- Nine of these stand in a stack and split a breaker's arc into short arcs in series, to raise its voltage and cool it.
- Stack pitch: 1.5 mm, between two arc rails whose faces are 14.3 mm apart.
- Datum: rear edge of the two insulating cheeks that hold the stack. They are 12 mm long, 0.6 mm thick and 12.4 mm apart; their slots are cut to suit the plate.
- The arc comes from the front, on the centre line. Gas leaves at the rear.
- One arc rail starts to rise 14.2 mm in front of the datum, so the plates must end before it.
- Plates must stay insulated from each other and not rattle.
- Short bursts of arc heat, up to 6 kA.
- 2.7 million a year.

An arc is drawn toward iron, so the plates are steel, not copper or brass. Each is a flat blank, stamped in one stroke and zinc plated.

At 1.5 mm pitch, a thickness of 0.8 mm leaves 0.7 mm of air between plates: enough metal to take heat, with gaps for the gas to pass.

The plate is 14 mm long and fills the 12.4 mm between the cheeks. It stands 2 mm out in front of them and stops just short of where the rail starts to rise.

A V notch, 7 mm wide at the mouth and about 6.5 mm deep to its rounded end, opens to the front. Iron on both sides pulls the arc in to the closed end, where about 7.5 mm of plate remains behind it.

Each side has a tab, 4 mm long and 0.6 mm high, pressed into a slot of the cheek. That fixes the pitch without spacers.

The model, in CadQuery:

```python
"""Arc plate. The front is toward +X; the datum, the cheeks' rear edge, lies at x = -11."""

import cadquery as cq

WALL, RIB = 1.5, 1.2
RAIL_Z = 5.5
DUCT_H = 2.6
DUCT_ROOF = RAIL_Z + WALL + DUCT_H + RIB
RUNNER_T = 0.8
RUNNER_Z = DUCT_ROOF + 0.05 + RUNNER_T / 2
CHUTE = (-11, 1, RUNNER_Z + 0.5, 25.9)
PLATE_T = 0.8
PLATE_W = 12.4
PLATE_TAB = 4
CHEEK_T = 0.6

PLATE_TAB_X = CHUTE[0] + 4
ARC_PLATE_HALF = [(CHUTE[0], PLATE_W / 2), (PLATE_TAB_X, PLATE_W / 2), (PLATE_TAB_X, PLATE_W / 2 + CHEEK_T),
                  (PLATE_TAB_X + PLATE_TAB, PLATE_W / 2 + CHEEK_T), (PLATE_TAB_X + PLATE_TAB, PLATE_W / 2),
                  (CHUTE[1] + 2, PLATE_W / 2), (CHUTE[1] + 2, 3.5)]
NOTCH = (CHUTE[1] - 6, 0)
ARC_PLATE = ARC_PLATE_HALF + [NOTCH] + [(x, -y) for x, y in reversed(ARC_PLATE_HALF)]

plate = (
    cq.Workplane("XY")
    .polyline(ARC_PLATE)
    .close()
    .extrude(PLATE_T / 2, both=True)
    # the root of the notch
    .edges("|Z")
    .edges(cq.selectors.NearestToPointSelector((*NOTCH, 0)))
    .fillet(1)
    # the corners at both ends
    .edges("|Z")
    .edges("<X or >X")
    .fillet(0.5)
)

result = plate
```
